- 120 a year, for a floor scraper that one person wheels about with a plug-in steering pole.
- The pole enters from behind. Its end is made for a 34 mm square opening and is held by a 10 mm pin, dropped in from above.
- Datum: the rear edge of a 10 mm steel castor plate, on the machine's centre line. The part hangs under this plate, which reaches 115 mm forward on that line.
- Castors on both sides swing to within 40 mm of the centre line.
- Load: 300 N sideways at the pole's grip, 1 m behind the opening.
- Site dust and knocks.

The pole's 34 mm opening matches stock square tube of 40 x 3, so the part is a sawn length of S235 with one drilling, welded under the plate and coated with it.

Sideways steering gives 300 N x 1 m = 300 N m. With its rounded corners the tube's section modulus is about 4,660 mm³, so it sees 64 MPa.

It is 110 mm long: 90 mm lie under the plate for the welds, and 20 mm stand out behind. The pin's hole, 10.5 mm through both walls, is 12 mm from the mouth. That puts it 8 mm behind the plate's edge, so the pin drops in without a hole in the plate.

At 20 mm each side of the centre line the tube stays clear of the swinging castors.

The model, in CadQuery:

```python
"""Pole socket. x runs forward, and the castor plate's rear edge is at x = -80; z = 0 is the tube's middle, 20 under the plate."""

import cadquery as cq

POLE_SOCKET, POLE_WALL, POLE_X, POLE_PIN = 40, 3, (-100, 10), (-88, 10.5)  # the cranked pole plugs in from behind and is pinned


def rounded_bar(size, radius):
    return (
        cq.Workplane("YZ", origin=(POLE_X[0], 0, 0))
        .rect(size, size)
        .extrude(POLE_X[1] - POLE_X[0])
        .edges("|X")
        .fillet(radius)
    )


socket = rounded_bar(POLE_SOCKET, 2 * POLE_WALL).cut(rounded_bar(POLE_SOCKET - 2 * POLE_WALL, POLE_WALL))

pin_hole = (
    cq.Workplane("XY", origin=(POLE_PIN[0], 0, POLE_SOCKET / 2))
    .circle(POLE_PIN[1] / 2)
    .extrude(-POLE_SOCKET)
)
socket = socket.cut(pin_hole)

result = socket
```
